The wire feeder on our robot must tilt up 24° towards the torch. Make the support that tilts it. Datum: middle of the rear edge of your sloped top face, x forwards along the slope.

- Below: a flat sheet-steel stand, 24° to your top, to which you are welded. Its flat is 108 mm wide, and its plane passes 28.4 mm under the datum, measured square to your top.
- Above: an insulating plate, 160 × 108 mm and 10 mm thick, held down by M4 screws at x = 41 and 121, 32 mm to each side.
- The feeder's own M4 screws end 1 mm above your top at x = 14 and 146, 33 mm to each side. They must not make contact with you.
- Left side: a clip for the welding cable, M5, at x = 76 and 35 mm below the top face.

Load: 200 N from the feeder, any way. 1,500 a year.

Two side walls cut at an angle and a top between them make the slope, so this is a channel bent from one sheet. The laser cuts the 24° into the flat blank, and no machining follows the bends but tapping.

The channel is 108 mm wide, so its walls stand at the edges of the stand's flat, where they are easy to weld from outside. The top is 160 mm long, like the plate above it. The walls grow from about 28 mm at the back to more than 80 mm at the front.

The sheet is 4 mm DC01. The threads decide that: M4 gets almost six turns and M5 five, straight in the sheet, with no nuts to hold inside once it is welded down.

Over the feeder's screw ends the top has 10 mm holes. They leave 3 mm of air round each 4 mm screw, even if one is fitted too long. The piece is powder coated together with the stand.

The part in CadQuery (millimetres):

```python
"""Feeder wedge. x runs forwards along the slope and z square to it; the brief's datum lies at (-226, 0, -10)."""

import math
import cadquery as cq

STAND_HALF = 58
STAND_TOP = 272
FEEDER_AT, FEEDER_TILT = (129, 399), 24
FEEDER_LENGTH = 298
WEDGE_FROM, WEDGE_TO, WEDGE_HALF, WEDGE_T, INSULATOR_T = -226, -66, 54, 4, 10


def grid(xs, ys):
    return [(x, y) for x in xs for y in ys]


INSULATOR_SCREWS = grid((-185, -105), (-32, 32))  # M4
FEEDER_SCREWS = grid((-212, -80), (-33, 33))
CLEAT_SCREW = (0, 17)  # M5


def on_feeder(x, z):
    dx, dz = x - FEEDER_AT[0], z - FEEDER_AT[1]
    c, s = math.cos(math.radians(FEEDER_TILT)), math.sin(math.radians(FEEDER_TILT))
    return dx * c + dz * s, dz * c - dx * s


WEDGE_TOP = cq.Plane(origin=(0, 0, -INSULATOR_T), xDir=(1, 0, 0), normal=(0, 0, 1))
CLEAT_SEAT = cq.Plane(origin=(-150, WEDGE_HALF, -28), xDir=(1, 0, 0), normal=(0, 1, 0))  # takes the pull of the welding source's cable

side = [on_feeder(-72, STAND_TOP), on_feeder(84, STAND_TOP), (WEDGE_TO, -20), (WEDGE_TO, 0), (WEDGE_FROM, 0), (WEDGE_FROM, -20)]

# Bent channel, open at the bottom and both ends
wedge = (
    cq.Workplane("XY", origin=(-FEEDER_LENGTH / 2, 0, -110))
    .box(FEEDER_LENGTH, 2 * WEDGE_HALF, 110 - INSULATOR_T, centered=(True, True, False))
    .faces(">Z").edges("|X").fillet(2 * WEDGE_T)
    .faces("<Z or <X or >X").shell(-WEDGE_T)
)

# Side profile
wedge = wedge.intersect(cq.Workplane("XZ").polyline(side).close().extrude(STAND_HALF, both=True))

# Holes
wedge = (
    wedge
    .cut(cq.Workplane("XZ").center(-106, -41).circle(14 / 2).extrude(STAND_HALF, both=True))
    .cut(cq.Workplane(WEDGE_TOP).pushPoints(FEEDER_SCREWS).circle(10 / 2).extrude(-WEDGE_T))
    .cut(cq.Workplane(WEDGE_TOP).pushPoints(INSULATOR_SCREWS).circle(4 / 2).extrude(-WEDGE_T))
    .cut(cq.Workplane(CLEAT_SEAT).center(*CLEAT_SCREW).circle(5 / 2).extrude(-WEDGE_T))
)

result = wedge
```
